This post stands at the end of a guide rail and carries a limit switch and the rubber buffer that stops a moving beam. Datum: the slot's centre line on top of a 20 mm profile, 11 mm from a fixed block 20 mm high that stands behind the post. The slot mouth is 6.2 mm; its M5 nut is 12 mm long and reaches to 0.5 mm below the face.

The switch lies 43 mm up on two M4 screws, 25.4 mm apart across the profile, 5.5 mm off the datum along it, toward the block at one end of a machine and away from it at the other. The buffer is 8 mm in diameter with an M3 x 6 stud. It sits 25 mm up and 8 mm to one side, on a face 11 mm from the datum. One design must serve both ends of two machines, so the buffer may fall on either face and either side.

A runaway hits the buffer with about 1200 N. Yearly need: 200.

The switch needs a wide top and the profile offers a narrow foot, so the post is a T: 20 mm wide below, 36 mm above, 22 mm deep. It is milled from 6061-T6, lying down for the outline.

The 1200 N arrives 25 mm up, only 5 mm above the block behind, so that block shares the push and one M5 screw can hold the post. The 6.5 mm fillets under the top also back the full 8 mm buffer, which would otherwise overhang the neck. M3 threads on both faces and both sides let one post fit all four places.

A 6 mm tongue keys it to the slot. The tongue is cut away over 14 mm around the screw, because the M5 nut stands too high to pass under it.

CAD program (build123d, mm):

```python
"""Switch post. Carries a Y switch and, under it, the buffer. It fits either end of either gantry."""

from build123d import *

PITCH = {3: 0.5, 4: 0.7, 5: 0.8}
CLEARANCE = {3: 3.4, 4: 4.5, 5: 5.5}
COUNTERBORE = {3: 6, 4: 8, 5: 10}
HEAD_SINK = {3: 3, 4: 4.4, 5: 5.2}
THREAD_DEPTH = {3: 7.5, 4: 9.5, 5: 13}
TONGUE_W, TONGUE_H, TONGUE_RELIEF = 6, 1, 14  # keys a block into the slot
Y_SCREW_Z = 25
POST_W, POST_L, POST_H, POST_TOP_W, POST_TOP_T, POST_SEAT, POST_HOLE_Y, POST_FILLET = 20, 22, 43, 36, 18, 34.5, 5.5, 6.5
Y_BUFFER_X = 8  # from the slot's centre line to the buffer's thread, on either side; Y_SCREW_Z is its height
LEVER_SWITCH_HOLES = 25.4
Y = Vector(0, 1, 0)
Z = Vector(0, 0, 1)
ENDS = (-1, 1)
UNDER_TOP = (Align.CENTER, Align.CENTER, Align.MAX)


def at(point, z=Z, x=None):
    """A place whose z axis points along z."""
    return Plane(point, x_dir=x, z_dir=z).location


def block(x, y, z, mode=Mode.ADD):
    """A box between limits; a single number is a width about 0."""
    spans = [v if isinstance(v, tuple) else (-v / 2, v / 2) for v in (x, y, z)]
    with Locations(tuple(sum(v) / 2 for v in spans)):
        Box(*(abs(b - a) for a, b in spans), mode=mode)


def drill(points, normal, d, depth):
    """Holes from points on a face with this outward normal."""
    with Locations(*[at(p, normal) for p in points]):
        Cylinder(d / 2, depth, align=UNDER_TOP, mode=Mode.SUBTRACT)


def tap(points, normal, size, depth=None):
    """Blind threads; the core hole runs three pitches deeper."""
    depth = depth or THREAD_DEPTH[size]
    drill(points, normal, size, depth)
    drill(points, normal, size - PITCH[size], depth + 3 * PITCH[size])


def counterbore(points, normal, size, depth, sink=None):
    drill(points, normal, CLEARANCE[size], depth)
    drill(points, normal, COUNTERBORE[size], sink or HEAD_SINK[size])


def symmetric(half):
    return [*half, *[(-x, y) for x, y in reversed(half)]]


def corners(sketch, x, y):
    """The sketch's corners at (x, y) and (-x, y)."""
    return [v for v in sketch.vertices() if abs(abs(v.X) - x) + abs(v.Y - y) < 0.01]


def post_outline():
    neck = POST_H - POST_TOP_T
    with BuildSketch(Plane.XZ) as sketch:
        Polygon(*symmetric([(POST_W / 2, -TONGUE_H), (POST_W / 2, neck), (POST_TOP_W / 2, neck), (POST_TOP_W / 2, POST_H)]), align=None)
        fillet(corners(sketch, POST_W / 2, neck), POST_FILLET)
    return sketch.sketch


with BuildPart() as post:
    extrude(post_outline(), POST_L / 2, both=True)
    for e in ENDS:
        block((e * TONGUE_W / 2, e * POST_W / 2), POST_L, (-TONGUE_H, 0), Mode.SUBTRACT)
    counterbore([(0, 0, POST_H)], Z, 5, POST_H + TONGUE_H, POST_H - POST_SEAT)
    drill([(0, 0, -TONGUE_H)], -Z, TONGUE_RELIEF, TONGUE_H)
    tap([(e * LEVER_SWITCH_HOLES / 2, -POST_HOLE_Y, POST_H) for e in ENDS], Z, 4)
    for k in ENDS:
        tap([(e * Y_BUFFER_X, k * POST_L / 2, Y_SCREW_Z) for e in ENDS], Y * k, 3)

result = post.part
```
